Where a robot arm rises out of its cart's plastic cover, an open gap would let disinfectant run in. A ring is wanted to close it.
1. The arm side is a smooth rubber band that turns ±170°. It is 138 mm in diameter when free, and about 140.6 mm as it sits stretched on the arm. It spans from 16 mm below to 13 mm above the nominal top of the cover.
2. The cover has a 146 mm hole with a flat rim out to 166 mm.
3. That rim may lie up to 8 mm lower or 6 mm higher than nominal, and 2.5 mm off centre. No setting or trimming at assembly.
4. The ring is fitted from above, over an arm link that is already in place, without tools.
5. It is wiped daily with disinfectant.
6. Yearly need: 50.

The cover's height is uncertain by 14 mm, so the ring must find its own position. It grips the band by stretch alone and is pushed down until it touches the rim, wherever that is. Silicone stretches over the link, stands disinfectant, and is pressed in a two-part mould.

The bore is 137 mm, about 3.6 mm under the band as it sits on the arm, and 5.5 mm tall. With the rim at its highest, about 4 mm of it still grips below the band's chamfered edge.

From there a thin skirt slopes out and down to 154 mm, so liquid runs off onto the cover. Its foot is only 1.2 mm wide, which keeps the rubbing area small as the arm turns. Unstretched, the foot starts at a radius of 75.8 mm. With the hole 2.5 mm off centre its edge reaches 75.5, so the foot stays on the rim all round. The stretch carries the foot out by 1.8 mm at most; outside, 77 + 1.8 + 2.5 = 81.3 mm is then needed of the 83 available.

CAD program (CadQuery, mm):

```python
"""Collar ring."""

import cadquery as cq

BAND_R = 69
SKIRT_R, SKIRT_Z, SKIRT_H, SKIRT_BORE = 77, 9.6, 8, 68.5


def collar_ring():
    """Drawn unstretched, with the cover's nominal top at z = 10, on which the foot presses by 0.4. The ring is pushed down to wherever the rim lies: up to 8 lower or 6 higher, and 2.5 aside."""
    z = SKIRT_Z
    profile = [
        (SKIRT_BORE, z + 2.5),
        (SKIRT_BORE, z + SKIRT_H),
        (BAND_R + 1.2, z + SKIRT_H),
        (BAND_R + 2.7, z + 5),
        (SKIRT_R, z + 1),
        (SKIRT_R, z),
        (SKIRT_R - 1.2, z),
        (BAND_R + 2, z + 2.5),
    ]
    return cq.Workplane("XZ").polyline(profile).close().revolve(360, (0, 0, 0), (0, 1, 0))


result = collar_ring()
```
